On each arm of our cargo drone, two shelves stick out from a clamp, one above the tube and one below, each with a 0.38 kg motor controller. Left alone, their free ends would shake separately. Tie them together at the sides.

Datum is the tube's axis, midway between the screws. Each shelf's side edge is a flat face 31 mm out from the axis, reaching from 18 to 36 mm above or below it. It has M3 threads at ±23 mm along the tube, 26 mm above or below the axis. The controllers begin at 36 mm and must stay free. The rotors excite the pod at up to 49 Hz, and their two blades, as they pass the arm, at up to 98 Hz. Rain and dust reach it. The part comes off whenever a controller is changed. Allow for 1,200 a year.

Both shelf edges lie in one plane, so a flat plate across them is enough, and it is stiff in the direction in which the shelves would move apart. I laser-cut it from 1.9 mm 6061-T6 sheet, tumble it so that it can be handled without gloves, and anodise it.

The plate is 60 mm long and 44 mm high. The shelves are 36 mm apart, so it overlaps each by 4 mm. Only at the four screws does it reach farther: rounded ears 12 mm wide run out to 32 mm from the axis, which leaves 4 mm to the controllers. Each ear has a 3.4 mm hole with 4.3 mm of metal beside it.

A slot of 20 x 7 mm lies in the middle. The plate is symmetrical both ways, so it fits either side of the pod and either way up.

The part in OpenSCAD (millimetres):

```openscad
/* Pod cheek. x runs along the tube from midway between the screws, y across the tube's axis from shelf to shelf, and z outward.
z = 0 lies on the shelves' edges, 31 out from the tube's axis. CHEEK_X alone counts from the rotor's axis; only its span is used. */

$fn = 96;

CLEAR_3 = 3.4;
CHEEK_T = 1.9;
CHEEK_X = [-168, -122];
CHEEK_Z = 26;
CHEEK_EAR = 6;
CHEEK_H = 44;

// Round holes, to be cut from a sketch.
module pierce(points, d) {
    for (p = points)
        translate(p) circle(d = d);
}

module pod_cheek_blank() {
    half = (CHEEK_X[1] - CHEEK_X[0]) / 2;
    difference() {
        union() {
            offset(r = 2)
                square([2 * half + 14 - 4, CHEEK_H - 4], center = true);
            for (x = [-half, half])
                hull()
                    for (y = [-CHEEK_Z, CHEEK_Z])
                        translate([x, y]) circle(r = CHEEK_EAR);
        }
        pierce([for (x = [-half, half], y = [-CHEEK_Z, CHEEK_Z]) [x, y]], CLEAR_3);
        hull()
            for (x = [-1, 1])
                translate([x * (20 - 7) / 2, 0]) circle(d = 7);
    }
}

linear_extrude(height = CHEEK_T)
    pod_cheek_blank();
```
